- Carries a servo's torque from its splined shaft to a sheet bracket.
- Datum: the shaft's end face, z = 0, positive outward.
- Shaft: standard 25-tooth spline, 5.9 mm over crests, 5.3 mm at the roots, tapped M3. It stands 3.8 mm out of a fixed collar 13.2 mm across.
- Bracket: inner face at z = 1.1, 2 mm thick, 8 mm centre opening, four M3 x 5 screws on a 14 mm circle.
- An M3 x 6 centre screw with a 5.5 mm head holds the horn on the shaft.
- Torque 1.89 N m, reversing; the user may pull the horn off and refit it.
- 50,000 a year, indoors.

Torque of 1.89 N m on a 7 mm radius puts 67 N on each of four screws, which M3 threads in 2.3 mm of 6061-T6 carry easily. The horn is turned from bar: a 20 mm disc on a 9 mm hub, 4.3 mm high in all.

The spline socket is 3.2 mm deep, so the hub's end stops 0.6 mm short of the fixed collar, and 1.1 mm of floor remains under the centre screw's head. The socket is broached. A blind broached hole needs somewhere for the chips to break off, so a groove 6.3 mm across and 0.8 mm wide is turned at its floor first. That groove lies level with the disc, so the hub keeps its 1.5 mm of wall.

The socket has 0.01 mm of play on each flank, so it can be pulled off and refitted by hand. A lead-in at the mouth finds the teeth, and a 0.4 mm fillet joins hub and disc.

The model, in CadQuery:

```python
"""Drive horn."""

import math
import cadquery as cq

M3_D = 3
M3_CLEAR = 3.2
HORN_PCD = 14                         # standard 25T disc horn: four M3 on a 14 mm circle
HORN_HOLES = [(HORN_PCD / 2, 0), (0, HORN_PCD / 2), (-HORN_PCD / 2, 0), (0, -HORN_PCD / 2)]
HORN_D, HORN_T, HUB_D, HORN_H = 20, 2.3, 9, 4.3
HORN_EDGE, HUB_FILLET = 0.2, 0.4
SOCKET_DEPTH, SOCKET_PLAY = 3.2, 0.01
UNDERCUT_D, UNDERCUT_W = 6.3, 0.8     # at the socket's floor, where the broach's chips break off
SPLINE_TEETH, SPLINE_D, SPLINE_ROOT = 25, 5.9, 5.3      # standard 25T servo spline
SPLINE_CREST, SPLINE_BORE = 0.3, 5.4  # the share of the pitch that a crest takes; the hole that is broached for it


def polar(r, degrees):
    return r * math.cos(math.radians(degrees)), r * math.sin(math.radians(degrees))


def toothed(teeth, flank):
    """Corners of a ring of teeth; flank: radius and half angle, from root to tip."""
    tooth = [(r, -a) for r, a in flank] + flank[::-1]
    return [polar(r, k * 360 / teeth + a) for k in range(teeth) for r, a in tooth]


def spline_outline(inside, outside, play=0.0):
    """The V teeth of the spline between two diameters, with play on each flank."""
    share = lambda d: 0.88 - (0.88 - SPLINE_CREST) * (d - SPLINE_ROOT) / (SPLINE_D - SPLINE_ROOT)     # of the pitch that a tooth fills
    return toothed(SPLINE_TEETH, [(d / 2, share(d) * 180 / SPLINE_TEETH + math.degrees(2 * play / d)) for d in (inside, outside)])


def horn_socket():
    return spline_outline(SPLINE_BORE, SPLINE_D + 0.06, SOCKET_PLAY)


def horn_blank():
    """Hub and disc with four M3 holes; the hub's end is at z = 0."""
    return (
        cq.Workplane("XY")
        .circle(HUB_D / 2)
        .extrude(HORN_H - HORN_T)
        .faces(">Z")
        .workplane()
        .circle(HORN_D / 2)
        .extrude(HORN_T)
        .edges(cq.selectors.RadiusNthSelector(0))
        .edges(">Z")
        .fillet(HUB_FILLET)
        .edges(cq.selectors.RadiusNthSelector(-1))
        .chamfer(HORN_EDGE)
        .faces("<Z")
        .edges()
        .chamfer(HORN_EDGE)
        .faces(">Z")
        .workplane()
        .pushPoints(HORN_HOLES)
        .hole(M3_D)
    )


socket = cq.Workplane("XY").polyline(horn_socket()).close().extrude(SOCKET_DEPTH)
mouth = cq.Solid.makeCone(UNDERCUT_D / 2, SPLINE_BORE / 2, (UNDERCUT_D - SPLINE_BORE) / 2)
undercut = (
    cq.Workplane("XY", origin=(0, 0, SOCKET_DEPTH - UNDERCUT_W))
    .circle(UNDERCUT_D / 2)
    .extrude(UNDERCUT_W)
)
screw_hole = cq.Workplane("XY").circle(M3_CLEAR / 2).extrude(HORN_H)

result = horn_blank().cut(socket).cut(cq.Workplane(obj=mouth)).cut(undercut).cut(screw_hole)
```
